This fireproof floor under a drone's jet engine keeps flames from the fuel below and passes up to 60 kN of parachute pull from the rails it lies on to the side skins. From the middle of its front end (x aft, y left, mm), M8 bolts enter the rails at y ±286, x 45, 85, 1,484, 1,644 and 1,804; the skins lean 13° and stand 450 out at the front, 474 at x 1,230 and 370 at 3,668; frame posts rise outside y ±321 (±276 at the last) at x 105, 867, 1,387, 1,897, 2,480, 3,070 and 3,665, with 32 mm flanges along the skins that point forward at the first two and the last, and aft at the others; the deck ahead is 112 higher. Lines pass at (x, y, diameter) (190, −400, 10), (230, −370, 6), (270, −400, 14), (270, 400, 6), (2,020, 215, 16), (2,020, −215, 6) and (1,950, −130, 10), and a 4 × 150 engine link at x 865; seven yearly.

Aluminium would melt in an engine fire, so I use 1 mm stainless 304, laser-cut and bent. One sheet runs the whole length, and its front is bent up 107 mm, to about 3 mm under the deck's skin, which all but closes the bay there. Flames could still pass the gap that is left. A front no wider than the flat edge would leave about 12 mm at the lower corners, too much for sealant alone, so mine spreads there and follows the leaning skins. That leaves about 3 mm all round, which is filled with fireproof sealant before the engine is run.

The flat edge stays about 11 mm clear of the leaning skins. Between the third and the last frame, 32 tabs, each 20 mm wide, are bent down against them for bonding. They give about 1,600 mm of length a side, so 60 kN makes 60,000 / (2 × 1,600) = 19 N/mm, or about 1 MPa in the adhesive. Four short tabs in each bay follow the curve of the side better than one long one.

Notches let the frame posts through, and the link has an 8 mm slot so that it can flex. Soft fireproof sealant fills the slot, 2 mm on each face of the link. The notches, and the 11 mm along the edge wherever there is no tab, are too wide for sealant alone and would let flames down to the fuel. So I ask the designer of the closing strips for 0.8 mm stainless, bedded on this sheet in fireproof sealant from frame to frame: 32 mm wide, about 3 mm from the skins, with ends 40 mm long that cover the notches and come within 3 mm of the posts and their flanges. Sealant fills what is left. The strips run from the front end to the baffle that shuts the engine bay at x 3,610; the last notch lies behind it. Each line's hole is 8 mm larger than the line, for a fireproof grommet. The bolt holes are 9 mm.

CAD program (build123d, mm):

```python
"""Firewall. Stations count aft from the tip of the aircraft's nose, and x = -station: the front end lies at x = -4270, and aft is -x. y runs to the left, and z up from the sheet's underside; the body's heights below count from its belly instead, and there the underside lies at WELL_FLOOR = 508."""

import math
from bisect import bisect
from functools import cache
from itertools import pairwise
from build123d import *

SIDE_LEAN = 13  # the flat sides of body and nacelle
DECK = 620
BOND = 0.15  # adhesive between a skin and what it lies on
CHINE_DRAFT = 0.07
BODY_ROWS = [  # station, half width, belly, chine, top, depth of the shoulder, half flat of the deck, half flat of the belly
    (0, 5, 90, 95, 100, 3, 1, 1),
    (350, 140, 32, 122, 262, 88, 10, 40),
    (740, 254, 8, 135, 374, 135, 18, 110),
    (1200, 338, 0, 135, 470, 160, 25, 180),
    (1800, 408, 0, 135, 556, 178, 32, 245),
    (2570, 470, 0, 135, 612, 190, 45, 305),
    (3130, 498, 0, 135, DECK, 180, 120, 335),
    (3750, 520, 0, 135, DECK, 110, 345, 360),
    (4400, 542, 0, 135, DECK, 55, 400, 382),
    (5500, 562, 0, 135, DECK, 30, 436, 400),
    (6800, 542, 0, 146, DECK, 30, 418, 385),
    (7950, 450, 0, 165, DECK, 55, 322, 318),
    (8620, 366, 36, 165, DECK, 115, 170, 225),
    (9280, 252, 112, 174, 602, 250, 25, 130),
    (9780, 132, 232, 272, 506, 160, 10, 55),
    (10270, 5, 373, 378, 383, 3, 1, 1),
]
NACELLE_ROWS = [  # station, radius of the crown, height of its centre, lower edge
    (3120, 226, 898, 690),
    (3720, 288, 852, DECK + BOND),
    (4400, 346, 830, DECK + BOND),
    (5000, 380, 820, DECK + BOND),
    (5800, 386, 820, DECK + BOND),
    (6800, 368, 820, DECK + BOND),
    (7450, 330, 826, DECK + BOND),
    (7950, 272, 844, DECK + BOND),
    (8230, 218, 872, DECK + BOND),
]
FRONT_JOINT = 2570
CONE_JOINT = 9280
EDGE_BREAK = 0.4
BODY_SKIN = 2
SPAN, WING_HEIGHT, ANHEDRAL = 14500, 141, 0.75
TAIL_HEIGHT = 165
TAIL_HALF = 1865
THICKEST, STRAIGHT_FROM = 0.4, 0.6  # places on the chord of the symmetric aerofoil
FRONT_SPAR, HINGE_LINE, HINGE_REACH = 0.2, 0.72, 70  # places on the chord; from the hinge to the rear spar
STRINGER = (25, 25, 1.5)
STRINGER_NOTCH = (-20, 24)
STRINGER_TAB = (-8, 16)
TAB_LENGTHS = (20, 120)
TAB_SAG = 0.1
SHEAR_TIE = (28, 90)  # a rib that carries air load only has short tabs: length, pitch
KINK = 440
BEAM = 20
JOINER_NOSE = 28
FRAME = 3
FRAME_CLEAR = 11
ENGINE_FRAMES = (5657, 6167, 6750, 7340, 7935)
CHANNEL = 40
CHANNEL_HOLES = 24
LONGERONS = {"lower": (270, BODY_SKIN + BOND), "upper": (310, 468), "nose": (190, 10), "camera": (190, 10), "tail": (200, 468)}  # y of the web's outer face, z of the underside
FIREWALL = 1
FIREWALL_START = 4270
WELL_HALF = 321
FIREWALL_HOLES = {"umbilical": (4460, -400, 10), "pylon loop": (4500, -370, 6), "generator": (4540, -400, 14), "throttle": (4540, 400, 6),  # station, y, and the line that its grommet grips
                  "fuel": (6290, 215, 16), "sensors": (6290, -215, 6), "bleed air": (6220, -130, 10)}
CLOSING_STRIP = (0.8, 5, 32, 40)  # along the firewall's edge, bedded in fireproof sealant: thickness, inset from the side, width, length of its ends
GROMMET_LIP = (4, 2.5)
LUG_SPACING = 762
BRACE_BOLTS = (4315, 4355)
CONE_GAP = 7
TRUNNION_STATION = (sum(ENGINE_FRAMES[:2]) + FRAME) / 2
MOUNT_BOLTS = (-160, 0, 160)
LINK = (50, 4)
LINK_FOOT = (75, 462)
LEAN = math.radians(SIDE_LEAN)
X = Vector(1, 0, 0)
Z = Vector(0, 0, 1)


def steps(first, last, count):
    return [first + (last - first) * k / count for k in range(count + 1)]


def solve(miss, low, high):
    """Where miss changes its sign between low and high."""
    rising = miss(high) > miss(low)
    for _ in range(40):
        middle = (low + high) / 2
        low, high = (low, middle) if (miss(middle) > 0) == rising else (middle, high)
    return middle


def faired(rows, station):
    """The sizes at a station, on fair curves that pass through the rows and never overshoot them."""
    rates = [[(v - u) / (b[0] - a[0]) for u, v in zip(a[1:], b[1:])] for a, b in pairwise(rows)]
    slopes = [rates[0], *([2 * p * q / (p + q) if p * q > 0 else 0 for p, q in zip(a, b)] for a, b in pairwise(rates)), rates[-1]]
    k = min(max(bisect([row[0] for row in rows], station) - 1, 0), len(rows) - 2)
    run = rows[k + 1][0] - rows[k][0]
    t = (station - rows[k][0]) / run
    return [(1 + 2 * t) * (1 - t) ** 2 * a + t * (1 - t) ** 2 * run * p + t * t * (3 - 2 * t) * b + t * t * (t - 1) * run * q
            for a, b, p, q in zip(rows[k][1:], rows[k + 1][1:], slopes[k], slopes[k + 1])]


def parabola(a, b, c, t):
    return a * (1 - t) ** 2 + b * (2 * t * (1 - t)) + c * t * t


def other_side(point):
    return Vector(point.X, -point.Y, point.Z)


def closed(*chains):
    """One wire of the chains of edges, each joined to the next by a straight line."""
    edges = []
    for chain, following in zip(chains, chains[1:] + chains[:1]):
        edges += [*chain, Edge.make_line(chain[-1] @ 1, following[0] @ 0)]
    return Wire(edges)


def back(chain):
    return [edge.reversed() for edge in reversed(chain)]


def side_point(station, z, inset=0):
    """On the flat left side of the body."""
    half, _, chine, *_ = faired(BODY_ROWS, station)
    return Vector(-station, half - (z - chine) * math.tan(LEAN) - inset / math.cos(LEAN), z)


def shoulder(station, inset=0):
    """Start, corner and end of the parabola from the left side to the deck."""
    *_, top, depth, flat, _ = faired(BODY_ROWS, station)
    return side_point(station, top - depth - inset * math.sin(LEAN), inset), side_point(station, top - inset, inset), Vector(-station, flat, top - inset)


def bilge(station, inset=0):
    """Start, corner and end of the parabola from the left chine to the belly."""
    half, belly, chine, *_, flat = faired(BODY_ROWS, station)
    return Vector(-station, half - inset, chine), Vector(-station, half - inset - (chine - belly - inset) * CHINE_DRAFT, belly + inset), Vector(-station, flat, belly + inset)


def arch(foot, curve):
    """From the left foot over a parabola, across the flat and down to the right foot."""
    right = [other_side(p) for p in reversed(curve)]
    middle = [Edge.make_bezier(*curve), Edge.make_line(curve[2], right[0]), Edge.make_bezier(*right)]
    return [Edge.make_line(foot, curve[0]), *middle, Edge.make_line(right[2], other_side(foot))] if foot else middle


def whole_line(station, inset=0):
    curve = bilge(station, inset)
    return Wire([*arch(curve[0], shoulder(station, inset)), *back(arch(None, curve))])


def half_width(station, z):
    """Of the body, below its shoulder."""
    curve = bilge(station)
    return side_point(station, z).Y if z >= curve[0].Z else parabola(*curve, solve(lambda t: parabola(*curve, t).Z - z, 0, 1)).Y


def cowl_point(station, z, inset=0):
    """On the flat left side of the nacelle."""
    radius, centre, _ = faired(NACELLE_ROWS, station)
    return Vector(-station, (radius - inset) / math.cos(LEAN) + (centre - z) * math.tan(LEAN), z)


def prism(face, way, reach=3000):
    """A flat outline carried both ways through the work."""
    return Solid.extrude(face.translate(way * -reach), way * (2 * reach))


def outline(*points):
    return Face(Wire.make_polygon(points))


def bore(at, way, diameter, depth):
    return Solid.make_cylinder(diameter / 2, depth, Plane(at, z_dir=way))


def skin_section(outer, inner, size=EDGE_BREAK):
    """Between the outer and the inner line, with both corners of the trailing edge broken."""
    def broken(line, other):
        start, end = line[-1] @ 0, line[-1] @ 1
        corner = end - (line[-1] % 1) * size
        return [*line[:-1], Edge.make_line(start, corner), Edge.make_line(corner, end + (other[-1] @ 1 - end).normalized() * size)]
    return closed(broken(outer, inner), back(broken(inner, outer)))


class Panel:
    """A straight-tapered flying surface in its own frame: x forward, y along the span, z through its thickness."""

    def __init__(self, place, root, tip, thickness, skin, spar, spar_flange, rib, rib_flange):
        self.place, self.root, self.tip, self.thickness = place, root, tip, thickness
        self.skin, self.spar, self.spar_flange, self.rib, self.rib_flange = skin, spar, spar_flange, rib, rib_flange

    def point(self, y, u):
        """On the chord plane, at the share u of the chord."""
        (y0, nose0, tail0), (y1, nose1, tail1) = self.root, self.tip
        inner, outer = nose0 + (tail0 - nose0) * u, nose1 + (tail1 - nose1) * u
        return Vector(-inner - (outer - inner) * (y - y0) / (y1 - y0), y, 0)

    def chord(self, y):
        return self.point(y, 0).X - self.point(y, 1).X

    def half(self, y, u):
        """Half the thickness: an elliptic nose, a parabola, and a straight run to the trailing edge."""
        rise, edge = self.thickness / 2 * self.chord(y), self.skin + BOND / 2
        if u < THICKEST:
            return (rise + edge) * math.sqrt(max(1 - (1 - u / THICKEST) ** 2, 0))
        bend = STRAIGHT_FROM - THICKEST
        fall = rise / (bend * (2 - THICKEST - STRAIGHT_FROM))
        return edge + (rise - fall * (u - THICKEST) ** 2 if u < STRAIGHT_FROM else 2 * fall * bend * (1 - u))

    def height(self, x, y):
        return self.half(y, (self.point(y, 0).X - x) / self.chord(y))

    def under(self, point, depth, side=1):
        """Over (side 1) or under (side -1) a point of the chord plane, depth inside the outer face."""
        x, y = point.X, point.Y
        slope = math.hypot(self.height(x + 0.5, y) - self.height(x - 0.5, y), self.height(x, y + 0.5) - self.height(x, y - 0.5))
        return Vector(x, y, side * (self.height(x, y) - depth * math.hypot(1, slope)))

    def bonded(self, point, side=1):
        return self.under(point, self.skin + BOND, side)

    def line(self, y, inset=0, side=1, seam=0):
        """Half the aerofoil, from the nose, or so far short of it, to the trailing edge."""
        shares = [THICKEST * (1 - math.cos(a)) for a in steps(0, math.pi / 2, 12)] + steps(THICKEST, STRAIGHT_FROM, 4)[1:] + [1]
        points, ways = [], []
        for u in shares:
            way = Vector(-1e-5 * self.chord(y), 0, self.half(y, u + 1e-5) - self.half(y, u)).normalized() if u else Z
            sweep = (self.point(y + 1, u) - self.point(y, u)).X
            inward = Vector(-way.Z, 0, way.X) * (inset * math.hypot(1, way.Z * sweep)) if u < 1 else Z * (-inset / abs(way.X))
            p = self.point(y, u) + Z * self.half(y, u) + inward
            points.append(Vector(p.X, y, side * p.Z))
            ways.append(Vector(way.X, 0, side * way.Z))
        knots = steps(0, math.pi / 2, 12) + [math.pi / 2 + (u - THICKEST) / THICKEST for u in shares[13:-1]]
        speeds = [ways[0] * (points[1] - points[0]).dot(ways[0]) / math.sin(knots[1]), ways[-1] * THICKEST * self.chord(y)]
        return [Edge.make_spline([points[0] + ways[0] * seam, *points[1:-1]], speeds, parameters=knots, scale=False), Edge.make_line(*points[-2:])]

    def cover(self, first, last, side):
        """The upper or lower skin between two places on the span."""
        return Solid.make_loft([skin_section(self.line(y, 0, side, BOND), self.line(y, self.skin, side, BOND)) for y in (first, last)], ruled=True)

    def hinge(self, y):
        """A frame on the hinge line: x forward and square to it, y along it."""
        way = (self.point(1, HINGE_LINE) - self.point(0, HINGE_LINE)).normalized()
        return Plane(self.point(y, HINGE_LINE), x_dir=way.cross(Z), z_dir=Z)

    def root_edge(self, side):
        """Where the upper or lower face runs into the body, as points in the panel's frame."""
        def on_face(y, u):
            return self.point(y, u) + Z * side * self.half(y, u)

        def miss(y, u):
            p = self.place.from_local_coords(on_face(y, u))
            return p.Y - half_width(-p.X, p.Z)
        return [on_face(solve(lambda y: miss(y, u), 100, 700), u) for u in (1 - math.cos(a) for a in steps(0, math.pi / 2, 14))]


def rolled(y, z, angle):
    """A frame turned about the fore-and-aft axis."""
    return Plane((0, y, z), x_dir=X, z_dir=Z.rotate(Axis.X, angle))


WING = Panel(rolled(0, WING_HEIGHT, -ANHEDRAL), (500, 2700, 5205), (SPAN / 2, 7170, 7835), 0.095, skin=2.5, spar=4, spar_flange=(76, 22), rib=2.5, rib_flange=24)
TAILPLANE = Panel(rolled(0, TAIL_HEIGHT, 0), (300, 8075, 9230), (TAIL_HALF, 9125, 10040), 0.12, skin=1.5, spar=2, spar_flange=(24, 18), rib=1.5, rib_flange=18)


def bend_radius(thickness):
    return math.ceil((1.25 if thickness < 6 else 2) * thickness)


def flange(web, thickness, a, b, c, width, inside, neck=16, taper=0):
    """A flange bent up from a web. Its outer face holds a and b, which lie in the web's plane, and c; inside is a point on the web. It is taper narrower at b."""
    normal, along = web.z_dir, (b - a).normalized()
    way = ((c - a) - along * (c - a).dot(along)).normalized()
    if way.dot(normal) < 0:
        a, b, normal = a + way * (thickness / way.dot(normal)), b + way * (thickness / way.dot(normal)), -normal
    out = along.cross(normal) * (-1 if along.cross(normal).dot(inside - a) > 0 else 1)
    angle, outer = math.atan2(way.dot(normal), way.dot(out)), bend_radius(thickness) + thickness
    setback = outer * math.tan(angle / 2)
    centre = a - out * setback + normal * outer

    def face(radius):
        arc = Edge.make_circle(radius, Plane(centre, x_dir=-normal, z_dir=along * math.copysign(1, along.dot(out.cross(normal)))), 0, math.degrees(angle))
        return [Edge.make_line(arc @ 0 - out * (neck - setback), arc @ 0), arc, Edge.make_line(arc @ 1, arc @ 1 + way * (width - setback))]
    strip = Solid.extrude(Face(closed(face(outer), back(face(outer - thickness)))), b - a)
    if taper:
        slant, edge = (b - a - way * taper) * 0.01, [a + way * width, b + way * (width - taper)]
        strip = strip.cut(prism(outline(edge[0] - slant, edge[1] + slant, edge[1] + slant + way * 2 * width, edge[0] - slant + way * width), along.cross(way), 2 * thickness))
    return strip


def bonded_tab(web, thickness, surface, first, last, width, inside, way=1, neck=16, taper=0):
    """A flange that lies under a skin; surface(place, offset) is a point on the bond line, so far out of the web's plane."""
    a, b = surface(first, 0), surface(last, 0)
    along = (b - a).normalized()
    out = along.cross(web.z_dir) * (-1 if along.cross(web.z_dir).dot(inside - a) > 0 else 1)
    c = min(surface(first, way * width), surface(last, way * (width - taper)), key=lambda p: (p - a).dot(out) / abs((p - a).dot(web.z_dir)))
    return flange(web, thickness, a, b, c, width, inside, neck, taper)


def sided(point, side):
    return point if side > 0 else other_side(point)


@cache
def spar_plane(panel, spar):
    """The outer face of a spar's web: x runs outward along it, z points the way of its flanges."""
    if spar == "front":
        start = panel.point(0, FRONT_SPAR)
        way = (panel.point(1, FRONT_SPAR) - start).normalized()
        return Plane(start, x_dir=way, z_dir=way.cross(Z))
    hinge = panel.hinge(0)
    start = hinge.origin + hinge.x_dir * (HINGE_REACH + panel.spar)
    return Plane(start - hinge.y_dir * (start.Y / hinge.y_dir.Y), x_dir=hinge.y_dir, z_dir=-hinge.x_dir)


def on_spar(panel, spar, y, depth=0):
    """The point of the chord plane at y that lies so deep behind the web's outer face."""
    plane = spar_plane(panel, spar)
    start = plane.origin + plane.z_dir * depth
    return start + plane.x_dir * ((y - start.Y) / plane.x_dir.Y)


def joiner_apex(spar):
    return on_spar(TAILPLANE, spar, 0, TAILPLANE.spar if spar == "front" else 0)


def rib_margin(panel):
    return panel.skin + bend_radius(panel.rib) + panel.rib + (4 if panel is WING else 3)


def rib(panel, front, rear, spars, holes=(), notches=(), bare=(0, 0), way=1, ties=False):
    """A web between two points of the chord plane, with tabs under the skins and the stringers, and on the spars.

    holes: along it, up, across; notches: along it; bare: lengths at its ends that have no tabs; ties: short tabs, not a close row."""
    length, ahead = (rear - front).length, (rear - front).normalized()
    web = Plane(front, x_dir=ahead, z_dir=ahead.cross(Z))
    first, last = (8 if spars[0] else 0), length - (9 if spars[1] else 0)
    middle, margin = front + ahead * (length / 2), rib_margin(panel)

    def half(x):
        p = web.from_local_coords((x, 0, panel.rib))
        return panel.under(p, margin).Z
    with BuildPart() as part:
        with BuildSketch(web):
            with BuildLine():
                for side in (1, -1):
                    Spline([(x, side * half(x)) for x in steps(first, last, 10)])
                for x in (first, last):
                    Line((x, half(x)), (x, -half(x)))
            make_face()
            for x in notches:
                with Locations(*((x + sum(STRINGER_NOTCH) / 2, side * half(x)) for side in (1, -1))):
                    RectangleRounded(STRINGER_NOTCH[1] - STRINGER_NOTCH[0], 2 * STRINGER[1], 3, mode=Mode.SUBTRACT)
        extrude(amount=panel.rib)
        tabs, stops = [], [first + 10 + bare[0], *(x + shift for x in notches for shift in (-STRINGER[0], STRINGER[0] + 10)), last - 6 - bare[1]]
        for x in notches:
            tabs += [bonded_tab(web, panel.rib, lambda x, off: panel.under(web.from_local_coords((x, 0, off)), panel.skin + STRINGER[1] + 1.5 * BOND, side), x + STRINGER_TAB[0], x + STRINGER_TAB[1],
                                panel.rib_flange, middle, way, margin + 4) for side in (1, -1)]
        for start, end in zip(stops[::2], stops[1::2]):
            bow = abs(half(start) + half(end) - 2 * half((start + end) / 2)) / 2
            count = min(max(math.ceil(math.sqrt(bow / TAB_SAG)), math.ceil((end - start) / TAB_LENGTHS[1])), max(int((end - start + 8) / (TAB_LENGTHS[0] + 8)), 1))
            for a, b in pairwise(steps(start - 4, end + 4, max(round((end - start) / SHEAR_TIE[1]), 1) if ties else count)):
                gap = max((b - a - SHEAR_TIE[0]) / 2 * ties, 4)
                tabs += [bonded_tab(web, panel.rib, lambda x, off: panel.under(web.from_local_coords((x, 0, off)), panel.skin + BOND / 3, side), a + gap, b - gap, panel.rib_flange, middle, way, margin + 4) for side in (1, -1)]
        for spar, end, x, turn in zip(spars, (front, rear), (first, last), (-1, 1)):
            if spar:
                rise = Z * min(half(x) - 7, 60)
                tabs.append(flange(web, panel.rib, end - rise, end + rise, end + spar_plane(panel, spar).x_dir * turn, panel.rib_flange, middle))
        add(tabs)
        for x, z, diameter in holes:
            add(bore(front + ahead * x + Z * z - web.z_dir, web.z_dir, diameter, panel.rib + 2), mode=Mode.SUBTRACT)
    return part.part


def beam_station(spar):
    """Of the centre beam's front face."""
    return -on_spar(WING, spar, KINK, WING.spar).X - (0 if spar == "front" else BEAM)


MAIN_FRAMES = (beam_station("front") + BEAM, beam_station("rear") - FRAME)
LUG_FRAMES = (MAIN_FRAMES[1], MAIN_FRAMES[1] + LUG_SPACING)
TAIL_FRAMES = tuple(-joiner_apex(spar).X - JOINER_NOSE - FRAME for spar in ("front", "rear"))
JOINT_FRAMES, CONE_FRAMES = (FRONT_JOINT - FRAME, FRONT_JOINT), (CONE_JOINT - FRAME, CONE_JOINT + CONE_GAP)
WELL_FRAMES = LUG_FRAMES + ENGINE_FRAMES
FLANGED_FORWARD = (JOINT_FRAMES[0], *LUG_FRAMES, ENGINE_FRAMES[-1], *TAIL_FRAMES, CONE_FRAMES[0])
LINK_FRAME = LUG_FRAMES[1]
WELL_FLOOR = LONGERONS["upper"][1] + CHANNEL
DECK_BOLTS = (*BRACE_BOLTS, *(TRUNNION_STATION + d for d in MOUNT_BOLTS))  # through the firewall and the upper longerons


def frame_way(station):
    return 1 if station in FLANGED_FORWARD else -1


def post_half(station):
    """Where the posts for the cowls begin."""
    return min(WELL_HALF, cowl_point(station, DECK).Y - 56)


def firewall_hole(line):
    return line + 2 * GROMMET_LIP[0]


@cache
def make_firewall():
    """Its tabs pass the thrust and the parachute's pull from the longerons to the side skins; its front is bent up to the deck."""
    last = ENGINE_FRAMES[-1] + FRAME
    with BuildPart() as part:
        with BuildSketch():
            edge = [side_point(s, WELL_FLOOR, BODY_SKIN + FRAME_CLEAR) for s in (FIREWALL_START + 6, *WELL_FRAMES[1:-1], last)]
            Polygon(*((p.X, p.Y) for p in edge + [other_side(p) for p in reversed(edge)]), align=None)
            for station in WELL_FRAMES:
                with Locations(*((-station - FRAME / 2 + frame_way(station) * 14, side * (post_half(station) + 97)) for side in (1, -1))):
                    RectangleRounded(44, 200, 3, mode=Mode.SUBTRACT)
            with Locations((LINK[1] / 2 - LINK_FRAME, 0)):
                RectangleRounded(LINK[1] + 4, 2 * LINK_FOOT[0] + 10, 2, mode=Mode.SUBTRACT)
            for station, y, line in FIREWALL_HOLES.values():
                with Locations((-station, y)):
                    Circle(firewall_hole(line) / 2, mode=Mode.SUBTRACT)
            with Locations(*((-station, side * (LONGERONS["upper"][0] - CHANNEL_HOLES)) for station in DECK_BOLTS for side in (1, -1))):
                Circle(9 / 2, mode=Mode.SUBTRACT)
        extrude(amount=FIREWALL)
        a = side_point(FIREWALL_START, WELL_FLOOR) - Z * WELL_FLOOR  # right out to the side, so that the trim below leaves the same gap all round
        front = flange(Plane.XY, FIREWALL, a, other_side(a), a + Z, DECK - WELL_FLOOR, X * -last, 10)
        add(front & prism(Face(whole_line(FIREWALL_START, CLOSING_STRIP[1])).translate(Z * -WELL_FLOOR), X))
        for front, rear in pairwise(ENGINE_FRAMES):
            add([bonded_tab(Plane.XY, FIREWALL, lambda s, off: sided(side_point(s, WELL_FLOOR + off, BODY_SKIN + BOND / 3) - Z * WELL_FLOOR, side), a + 10, b - 10, 20, Vector(-a, 0, 0), -1, 22)
                 for a, b in pairwise(steps(front + 45, rear - 45, 4)) for side in (1, -1)])
    return part.part


result = make_firewall()
```
